- A pin locks the charging plug into a car charger's socket. Where it enters, rainwater in the socket must not reach the electronics.
- Datum: the flat end of the lock actuator's nose, 13 mm across, on the pin's axis.
- The socket's outer wall faces it 2.7 mm away, tilted by 0.5°. The fit of the socket in its cover can change this gap by 0.25 mm either way.
- Pin: 4 mm across, smooth steel, sliding 8 mm at each locking and unlocking. Its hole in the socket's wall is 4.4 mm.
- The water isn't under pressure. No outside load acts here.
- Outdoors, -30 to +50 °C.
- Slipped over the pin by hand before the actuator is fitted; 20,000 a year.

This seal has two jobs: to fill an uneven gap and to wipe a moving pin. A washer of closed-cell silicone sponge does both. It follows the tilted wall, presses lightly and stays soft in frost.

It is 4 mm thick, squeezed to 2.7 mm, or 32%. The thickness absorbs the play: with the gap at 2.95 mm the squeeze is still 26%, and at 2.45 mm it is 39%. A 2.5 mm sheet wouldn't even reach across.

The hole is 3.6 mm for the 4 mm pin, so the sponge hugs it by 0.2 mm all round and wipes it as it slides. The outside is 13 mm, the same as the nose, so the whole washer is backed. That leaves a ring 4.5 mm wide between pin and edge.

The shape is flat with one round hole, so it is die cut from sheet and has no wrong way up.

CAD program (OpenSCAD, mm):

```openscad
// Lock seal.

$fn = 96;

LOCK_PIN = 4;
LOCK_NOSE_D = 13;
LOCK_SEAL_T = 4;

eps = 0.01;

d = LOCK_NOSE_D;
hole = LOCK_PIN - 0.4;

difference() {
    cylinder(d = d, h = LOCK_SEAL_T);
    translate([0, 0, -eps])
        cylinder(d = hole, h = LOCK_SEAL_T + 2 * eps);
}
```
